- Fixes the end of a parcel-carrying cross bar to a drone's landing leg.
- The leg is a round tube of 20 mm, leaning 21.5° from upright. Its axis is the datum.
- The bar is flat, 8 mm thick and 15 mm high. It lies level, in the plane in which the leg leans, and meets the leg from the inboard side.
- A 4.1 mm hole through the bar's thickness lies 6 mm from its end.
- The leg has one 4.1 mm rivet hole, on its outboard side.
- Four of these share a 20 kg parcel: 150 N each in a 3 g landing.
- It must slide on from the leg's upper end during assembly.
- 1,200 a year, used outdoors.

The bar is level and the leg leans, so the joint has to accept an angle. A fork does that without any slanted face: the bar lies between two ears and can turn about its bolt to whatever angle the leg has. Every surface is then square to the leg, and the piece can be milled from flat bar.

A ring with a 20.2 mm bore, open toward the bar, slides along the leg. It is 26 mm outside and 12 mm high. The fork's slot is 8.2 mm wide with ears 3 mm thick, and fillets of 4.5 mm run from the ears into the ring.

The bolt sits 20 mm from the leg's axis. There the tilted bar's upper corner clears the tube by 1.7 mm. One rivet on the outboard side fixes the height; 150 N on its 12.6 mm² is only 12 MPa. 6061 is ample.

The model, in build123d:

```python
"""Strut clamp."""

from build123d import *

RIVET_HOLE = 4.1
FITTING_D = 26
FITTING_BORE = 20.2
BAR_W = 8
STRUT_CLAMP_H, STRUT_CLAMP_REACH, STRUT_CLAMP_EAR = 12, 20, 3


def facing(point, way):
    """A place whose z points that way."""
    return Location(Plane(origin=point, z_dir=way))


UP = (Align.CENTER, Align.CENTER, Align.MIN)
CUT = Mode.SUBTRACT
CLAMP_SLOT_W, STRUT_CLAMP_L = BAR_W + 0.2, STRUT_CLAMP_REACH + 6


def strut_clamp_outline():
    with BuildSketch() as sketch:
        Circle(FITTING_D / 2)
        Rectangle(STRUT_CLAMP_L, CLAMP_SLOT_W + 2 * STRUT_CLAMP_EAR, align=(Align.MAX, Align.CENTER))
        fillet([v for v in sketch.vertices() if -FITTING_D / 2 < v.X < 0], 4.5)
    return sketch.sketch


with BuildPart() as part:
    extrude(strut_clamp_outline(), STRUT_CLAMP_H / 2, both=True)
    Hole(FITTING_BORE / 2)
    Box(STRUT_CLAMP_L, CLAMP_SLOT_W, STRUT_CLAMP_H, align=(Align.MAX, Align.CENTER, Align.CENTER), mode=CUT)
    with Locations(facing((-STRUT_CLAMP_REACH, 0, 0), (0, 1, 0))):
        Hole(RIVET_HOLE / 2)
    with Locations(facing((0, 0, 0), (1, 0, 0))):
        Cylinder(RIVET_HOLE / 2, FITTING_D, align=UP, mode=CUT)

result = part.part
```
